Four people carry a 160 kg robot by two side rails. At the right rear, the arm that joins the rail to its post also carries the data radio.

Requirements, measured outward from the post's axis:
- Post: 20 mm square steel tube with 2 mm wall, its top cut at 45°, welded on.
- Rail: 22 mm round steel tube running fore and aft, its axis 109 mm out and level with the arm's; welded on.
- Radio: 0.6 kg, flat against the arm's front, with two M5 threads, 12 mm deep, at 37 and 55 mm out, level with the arm's axis.
- Carrying load: 400 N upward at the rail.
- Outdoors, painted with the rail.
- 20 a year.

The post decides the section: the same 20 × 20 × 2 mm tube in S355 gives a plain mitred corner. Carrying puts 400 N × 109 mm on it. Over a section modulus of about 690 mm³ that is 63 MPa, low for this steel.

The outer end is coped to the 22 mm rail. It stops 6 mm short of the rail's axis, which cuts off the feather edges that the cope would otherwise leave.

For the radio, two 5.5 mm holes go through the front wall and 9 mm holes through the rear one. The screw heads pass the rear wall and bear inside the front wall. Short M5 × 12 screws then put 10 mm of thread into the radio, and tightening them can't squash the tube. The holes sit at mid-height in the side walls, where the carrying load stresses the tube least.

The part in CadQuery (millimetres):

```python
"""Radio arm."""

import cadquery as cq

SIDES = (-1, 1)  # toward the post, toward the rail
CLEAR = {3: 3.4, 4: 4.5, 5: 5.5, 6: 6.6, 8: 9, 10: 11}  # ISO 273 medium holes
HULL_HALF = 170
RAIL_D = 22
RAIL_WALL = 2
RAIL_Y = 295
POST_W = 20
POST_R = 4
FOOT_T = 6
POST_Y = HULL_HALF + FOOT_T + POST_W / 2
COPE_SHORT = 6  # the arm's cope ends so far short of the rail's axis
RADIO_Y = 232
RADIO_SCREW_Y = 9


def box_tube(w, wall, start, end, r):
    """A square tube along x."""
    plane = cq.Workplane("YZ", origin=(start, 0, 0))
    bore = plane.rect(w - 2 * wall, w - 2 * wall).extrude(end - start).edges("|X").fillet(r - wall)
    return plane.rect(w, w).extrude(end - start).edges("|X").fillet(r).cut(bore)


def make_rail_arm():
    reach = RAIL_Y - POST_Y
    end = reach - COPE_SHORT
    half = POST_W / 2
    # the post end is mitred at 45 degrees
    side = (
        cq.Workplane("XZ")
        .polyline([(half, -half), (end, -half), (end, half), (-half, half)])
        .close()
        .extrude(POST_W, both=True)
    )
    rail = cq.Workplane("XZ").center(reach, 0).circle(RAIL_D / 2).extrude(POST_W, both=True)
    return box_tube(POST_W, RAIL_WALL, -POST_W, end + POST_W, POST_R).intersect(side).cut(rail)


result = (
    make_rail_arm()
    .copyWorkplane(cq.Workplane("XZ", origin=(0, -POST_W / 2, 0)))
    .pushPoints([(RADIO_Y - POST_Y + s * RADIO_SCREW_Y, 0) for s in SIDES])
    .cboreHole(CLEAR[5], CLEAR[8], POST_W / 2)  # the heads pass this wall and bear on the other
)
```
